One M8 screw in the end of a splined shaft clamps a whole stack: a gear, shims, two bearing cones and a spacer. It is tightened to 27 kN. We need the piece between the screw's head and the gear.

The gear has a round recess, 29 mm across and 6 mm deep. The 20 mm spline bore comes up through the recess's floor, and the shaft ends 0.5 mm below that floor, so that the pull goes into the gear. The screw's head is 13 mm across and 8 mm high. A fixed lid lies 15.8 mm above the recess's floor, and everything here turns in oil.

It's a wrist gearbox for a robot, with one of these in each, 1,500 a year.

A standard M8 washer would fall into the 20 mm bore or dish over it. This one has to bridge that bore with 27 kN in its middle.

At 28 mm across it fits the recess with 0.5 mm all round and rests on a ring 4 mm wide. The head presses at about 5.5 mm radius, the gear carries at about 12 mm. Across a diameter that bends it with 27,000 × 6.5 / π = 56 N m. At 6 mm thick, with an 8.8 mm hole, the fully loaded section needs some 320 MPa; S355 yields at 355. The surfaces may set slightly at the first tightening. At 5 mm it would need about 465 MPa and go on dishing.

6 mm also ends flush with the gear and leaves 1.8 mm between screw head and lid. It is laser-cut and tumbled.

The model, in OpenSCAD:

```openscad
// Idler washer.

$fn = 96;

eps = 0.01;

screw = 8;
d = 28;
t = 6;

difference() {
    cylinder(d = d, h = t);
    translate([0, 0, -eps])
        cylinder(d = 1.1 * screw, h = t + 2 * eps);
}
```
